On the rear end of each stator tooth something must keep the coil off the iron and carry the coil's two ends to a board. The tooth is 4.4 mm wide, and the next one stands 30 degrees round. A peg 1.2 mm across and 0.25 high stands on it at radius 23. Paper cuffs rise 2.5 mm on both its sides. The coil, 42 turns of 0.56 mm wire on 230 V, lies between radii 17.6 and 24.4. Two 1 x 6 mm pins stand 16.4 mm out along the tooth, 1.9 mm either side of its middle; each gets two turns of wire and is soldered in a 1.6 mm board, 50.2 mm across, whose underside is 7 mm above the core. The core's bore is 32 mm. A rotor plate 29 mm across turns up to 0.9 mm above the core's end. The winding may reach 115 C. We use 240,000 a year.

The piece is a bobbin end, a pin holder and a board support in one, so I mould it. PBT-GF30 V0 insulates, resists flame and stays stiff at 115 C.

An arm 2.6 mm thick and 4.3 mm wide lies between the paper cuffs and lifts the end turns clear of the core. A pocket under it fits over the peg. The outer guard is 0.9 mm thick and 11 mm wide and rises to 7 mm, where the board rests on it.

The inner guard is a post 2.3 mm thick, for the pins. It overhangs the core's bore by 0.7 mm, but only from 2.6 mm up, above the rotor plate. At 7.4 mm wide it still leaves 0.8 mm to the next post. It stops at 5.7 mm: the 1.3 mm under the board takes two wraps of wire, 1.12 mm. The pin holes are 0.96 mm, for a press fit, and 2.6 mm deep, so the pins end 0.5 mm above the board. Arm and guards are drafted.

The model, in CadQuery:

```python
"""Terminal insulator. For a tooth's rear end; it sits over the core's peg, and its inner guard is a post with holes for two terminal pins."""

import cadquery as cq

MOULD_DRAFT = 1
TOOTH_W = 4.4
INTERLOCK_D = 1.2
INTERLOCK_H = 0.25
STATOR_INTERLOCK_R = 23
ARM_T = 2.6
ARM_PLAY = 0.05
GUARD_H, GUARD_T, INNER_GUARD_W, OUTER_GUARD_W = 7, 0.9, 7.4, 11
COIL_INNER = 17.6
COIL_OUTER = 24.4
POST_INNER = 15.3
POST_H = 5.7
TERMINAL_D = 1
TERMINAL_DEPTH = 2.6
TERMINAL_PRESS = 0.04
TERMINALS = [(16.4, -1.9), (16.4, 1.9)]  # a coil's start and finish


def insulator_arm(inner, height):
    """An arm that lies on the tooth's end at z = 0, between the liners' cuffs, with a guard on either side of the end turns."""
    top = cq.Workplane("XY", origin=(0, 0, ARM_T))
    length = COIL_OUTER - COIL_INNER + 2 * GUARD_T - 0.2
    arm = (
        top.moveTo(COIL_INNER - GUARD_T + length / 2, 0)
        .rect(length, TOOTH_W - 2 * ARM_PLAY)
        .extrude(-ARM_T, taper=MOULD_DRAFT)
    )

    # the outer guard is a drafted ring, cut to width by a drafted block
    ring = (
        cq.Workplane("YZ")
        .moveTo(COIL_OUTER, ARM_T)
        .lineTo(COIL_OUTER + GUARD_T, ARM_T)
        .polarLine(0, 0) if False else
        cq.Workplane("XY", origin=(0, 0, ARM_T))
        .circle(COIL_OUTER + GUARD_T)
        .extrude(GUARD_H - ARM_T, taper=MOULD_DRAFT / 2)
        .cut(
            cq.Workplane("XY", origin=(0, 0, ARM_T))
            .circle(COIL_OUTER)
            .extrude(GUARD_H - ARM_T, taper=-MOULD_DRAFT / 2)
        )
    )
    outer_guard = (
        top.moveTo(COIL_OUTER, 0)
        .rect(4, OUTER_GUARD_W)
        .extrude(GUARD_H - ARM_T, taper=MOULD_DRAFT / 2)
        .intersect(ring)
    )

    inner_guard = (
        top.moveTo((inner + COIL_INNER) / 2, 0)
        .rect(COIL_INNER - inner, INNER_GUARD_W)
        .extrude(height - ARM_T, taper=MOULD_DRAFT / 2)
    )
    return arm.union(outer_guard).union(inner_guard)


interlock = (
    cq.Workplane("XY")
    .moveTo(STATOR_INTERLOCK_R, 0)
    .circle(INTERLOCK_D / 2 + 0.05)
    .extrude(INTERLOCK_H + 0.1)
)
terminal_holes = (
    cq.Workplane("XY", origin=(0, 0, POST_H))
    .pushPoints(TERMINALS)
    .circle((TERMINAL_D - TERMINAL_PRESS) / 2)
    .extrude(-TERMINAL_DEPTH)
)

result = insulator_arm(POST_INNER, POST_H).cut(interlock).cut(terminal_holes)
```
